This is the fixed base of a robot arm, 200 a year. The datum is the centre of its mounting face, z up, x forward.

Below, a pedestal offers M16 threads at (±140, ±140) and two 10 mm pins at (0, ±152), 11 mm high. At z = 180 a reducer's fixed output, 140 mm across, takes six M12 screws on a 104 mm circle, on the y axis and 32° to each side of it, and a 10 mm pin at (10, 36); its grease drains at the centre, and an 8 mm tube leads it out to the rear at y = 0, z = 25. The turret above turns 167° each way, with its underside at z = 223 and radius 146.

Two cables, 20 and 16 mm thick, loop round the axis at radius 112 between a rear connector plate and the turret. The plate is 186 × 167 mm, at x = −230, with six M5 screws. A 20 mm stop pin stands at x = −168 and is hit at z = 201 with up to 21 kN. Hard stops bring 1,500 N m of overturning.

The reducer needs a stiff post in the middle and the cables need a ring of free space round it. That makes a column inside a drum, which grey iron gives in one sand casting over two cores. Stock is left on the faces that are milled from above and below.

The column is 82 mm in radius at its foot and the drum's inside 139 mm, so the cables have 57 mm. The drum ends at z = 220, 3 mm under the turret.

The weak section is the 14 mm floor between column and drum. Overturning loads it with 1,500,000 / (π × 82²) = 71 N/mm, so it bends at 71 × 57 / 2 / (14² / 6) = 62 MPa, about a third of what common grey iron breaks at.

A blow on the stop pin loads the floor more, since the turret's bearing answers it on the column with up to 21 kN the other way. That gives 21,000 × (201 − 14) / (π × 82²) = 186 N/mm, and 186 × 57 / 2 / (14² / 6) = 162 MPa. It is four fifths of what iron of grade 200 breaks at, which is too near, and two thirds for grade 250. So the casting must be ordered in EN-GJL-250.

The column is hollow, so the six M12 screws go in from below, before the base is mounted. A boss under the rear box's roof gives the stop pin a bore 34 mm long. The foot is 336 mm square, spot-faced for the M16 heads.

The part in CadQuery (millimetres):

```python
"""Base."""

import math
import cadquery as cq

PITCH = {5: 0.8}
CLEAR = {12: 13.5, 16: 17.5}
STOCK = 3  # on the tops of drum and column; the sole has twice as much
DRAFT = 1.5
BLEND = 4  # where cast bodies run into each other
CENTRE = [(0, 0)]


def polar(r, angle, centre=(0, 0)):
    return centre[0] + r * math.cos(math.radians(angle)), centre[1] + r * math.sin(math.radians(angle))


def grid(us, vs):
    return [(u, v) for u in us for v in vs]


def oblong(u0, u1, v0, v1, r=0):
    return [(u0, v0, r), (u1, v0, r), (u1, v1, r), (u0, v1, r)]


# The reducer that stands on the column
RV40_CARRIER = 140
RV40_FACE = 55  # the output face lies this far below the seat
RV40_OUT_BOLTS = 104
RV40_OUT_AT = [polar(RV40_OUT_BOLTS / 2, side + a) for side in (90, 270) for a in (-32, 0, 32)]
RV40_PIN_AT = (10, 36)
PIN_D, PIN_DEPTH = 10, 11
PLUG_D = 10
FOOT_AT, FOOT_DOWELS_AT = grid((-140, 140), (-140, 140)), [(0, -152), (0, 152)]
FOOT_LOCATOR_D, FOOT_LOCATOR_OUT = 10, 11
FOOT_PLATE, FOOT_T, FOOT_R = 336, 22, 28
DRUM_R, DRUM_H, DRUM_WALL = 147, 220, 8
POST_R, POST_WALL, POST_CEILING = 82, 10, 156  # the column that carries J1
BOX_BACK, BOX_HALF, BOX_H = -230, 98, 180
BOX_ROOM = oblong(-80, 80, 16, 163, 14)
J1_SEAT = 235
J1_FACE = J1_SEAT - RV40_FACE
RECESS = 3  # the reducer's output stands in a recess this deep
DRAIN_AT = (0, 25)
J1_STOP_AT = [(-168, 0)]
STOP_D = 20
STOP_BOSS = (22, 144)  # under the connector box's roof: radius, and its underside


def bends(corners):
    """Each corner as (where its round starts, its middle, where it ends); a sharp one is a single point."""
    out = []
    for before, corner, after in zip(corners[-1:] + corners[:-1], corners, corners[1:] + corners[:1]):
        p, r = cq.Vector(*corner[:2]), corner[2] if len(corner) > 2 else 0
        if not r:
            out.append((p,))
            continue
        a, b = (cq.Vector(*before[:2]) - p).normalized(), (cq.Vector(*after[:2]) - p).normalized()
        half = a.getAngle(b) / 2
        out.append((p + a * (r / math.tan(half)), p + (a + b).normalized() * (r / math.sin(half) - r), p + b * (r / math.tan(half))))
    return out


def outline(plane, corners):
    """A closed wire on a workplane, through corners (u, v) or (u, v, radius)."""
    runs = bends(corners)
    last = runs[0][-1]
    wire = plane.moveTo(last.x, last.y)
    for run in runs[1:] + runs[:1]:
        if (run[0] - last).Length > 1e-4:
            wire = wire.lineTo(run[0].x, run[0].y)
        if len(run) == 3:
            wire = wire.threePointArc((run[1].x, run[1].y), (run[2].x, run[2].y))
        last = run[-1]
    return wire.close()


def turn(profile, at=(0, 0)):
    """Revolves a profile of (radius, level) or (radius, level, round) about an upright axis."""
    plane = cq.Plane(origin=(at[0], at[1], 0), xDir=(-1, 0, 0), normal=(0, 1, 0))
    return outline(cq.Workplane(plane), profile).revolve(360, (0, 0, 0), (0, 1, 0))


def bores(at, d, low, high):
    """Upright round holes from one level to another."""
    return cq.Workplane("XY", origin=(0, 0, low)).pushPoints(at).circle(d / 2).extrude(high - low)


def lean(height):
    return height * math.tan(math.radians(DRAFT))


def base_body():
    """As cast, with its stock; the parting is its underside."""
    half, low, top = FOOT_PLATE / 2, -2 * STOCK, DRUM_H + STOCK
    parting = cq.Workplane("XY", origin=(0, 0, low))
    box = outline(parting, oblong(BOX_BACK - 8, -90, -BOX_HALF - lean(BOX_H), BOX_HALF + lean(BOX_H), 8)).extrude(BOX_H - low, taper=DRAFT)
    box = box.faces(">Z").edges("|X").fillet(3)
    parting = cq.Workplane("XY", origin=(0, 0, low))
    foot = outline(parting, oblong(-half, half, -half, half, FOOT_R)).extrude(FOOT_T - low, taper=DRAFT)
    drum = turn([(0, 0), (DRUM_R + 12, 0), (DRUM_R + 12, FOOT_T - 1), (DRUM_R, FOOT_T - 1, 8), (DRUM_R - 4, top), (0, top)])
    # the seam between connector box and drum
    seam = cq.selectors.BoxSelector((-DRUM_R - 3, -110, FOOT_T + 18), (-90, 110, BOX_H + 1))
    return box.union(foot).union(drum).edges(seam).fillet(BLEND)


def base_chamber():
    """The cable chamber round the column, with the connector box."""
    inside, top = DRUM_R - DRUM_WALL, J1_FACE + RECESS + STOCK
    chamber = turn([(0, top), (POST_R - 3, top, 4), (POST_R, 14, 8), (inside, 14, 8), (inside - 4, DRUM_H + STOCK), (inside - 6, DRUM_H + 40), (0, DRUM_H + 40)])
    room = outline(cq.Workplane("YZ", origin=(BOX_BACK - 20, 0, 0)), BOX_ROOM).extrude(-105 - (BOX_BACK - 20))
    boss = turn([(0, STOP_BOSS[1]), (STOP_BOSS[0] - 1, STOP_BOSS[1], 3), (STOP_BOSS[0], BOX_H), (0, BOX_H)], at=J1_STOP_AT[0])
    return chamber.union(room).cut(boss)


def base_hollow():
    """The hollow of the column."""
    r = POST_R - POST_WALL
    return turn([(0, -35), (r - 1, -35), (r + 1, -2 * STOCK), (r - 2, POST_CEILING, 5), (0, POST_CEILING)])


base = base_body().cut(base_chamber()).cut(base_hollow())

# Sole, and what is machined from below
base = (
    base
    .cut(cq.Workplane("XY", origin=(-40, 0, -10)).rect(480, 400).extrude(10))
    .cut(bores(RV40_OUT_AT, 22, POST_CEILING - 6, POST_CEILING + 2))
    .cut(bores(RV40_OUT_AT, CLEAR[12], POST_CEILING + 2, J1_FACE))
    .cut(bores(CENTRE, PLUG_D, POST_CEILING, J1_FACE))
    .cut(bores(FOOT_DOWELS_AT, FOOT_LOCATOR_D, 0, FOOT_LOCATOR_OUT + 1))
)

# Rim, column top with the reducer's recess and O-ring groove, foot and stop
pilot_r, ring_r, post_top = RV40_CARRIER / 2, RV40_CARRIER / 2 - 5, J1_FACE + RECESS
base = (
    base
    .cut(bores(CENTRE, 310, DRUM_H, DRUM_H + 6))
    .cut(bores(CENTRE, 176, post_top, post_top + 6))
    .cut(turn([(0, post_top), (pilot_r + 0.5, post_top), (pilot_r, post_top - 0.5), (pilot_r, J1_FACE), (0, J1_FACE)]))
    .cut(turn(oblong(ring_r, ring_r + 2.7, J1_FACE - 1.5, J1_FACE)))
    .cut(bores([RV40_PIN_AT], PIN_D, J1_FACE - PIN_DEPTH, J1_FACE))
    .cut(bores(FOOT_AT, 30, FOOT_T - 2, FOOT_T + 2))
    .cut(bores(FOOT_AT, CLEAR[16], 0, FOOT_T - 2))
    .cut(bores(J1_STOP_AT, 36, BOX_H - 2, BOX_H + 2))
    .cut(bores(J1_STOP_AT, STOP_D, STOP_BOSS[1], BOX_H - 2))
)

# Back of the connector box, with its M5 taps
back_taps = cq.Workplane("YZ", origin=(BOX_BACK, 0, 0)).pushPoints(grid((-87, 87), (24, 88, 152)))
base = (
    base
    .cut(cq.Workplane("YZ", origin=(BOX_BACK - 10, 0, 90)).rect(240, 220).extrude(10))
    .cut(back_taps.circle(5 / 2).extrude(10))
    .cut(
        cq.Workplane("YZ", origin=(BOX_BACK, 0, 0))
        .pushPoints(grid((-87, 87), (24, 88, 152)))
        .circle((5 - PITCH[5]) / 2)
        .extrude(10 + 3 * PITCH[5])
    )
)

# Drain through the column's wall, and the witness hole of J1's zero
base = (
    base
    .cut(cq.Workplane("YZ", origin=(-POST_R - 5, 0, 0)).pushPoints([DRAIN_AT]).circle(6).extrude(POST_WALL + 8))
    .cut(cq.Workplane("XZ", origin=(0, 3.5 - DRUM_R, 0)).pushPoints([(0, DRUM_H - 10)]).circle(1.5).extrude(-4))
)

result = base
```
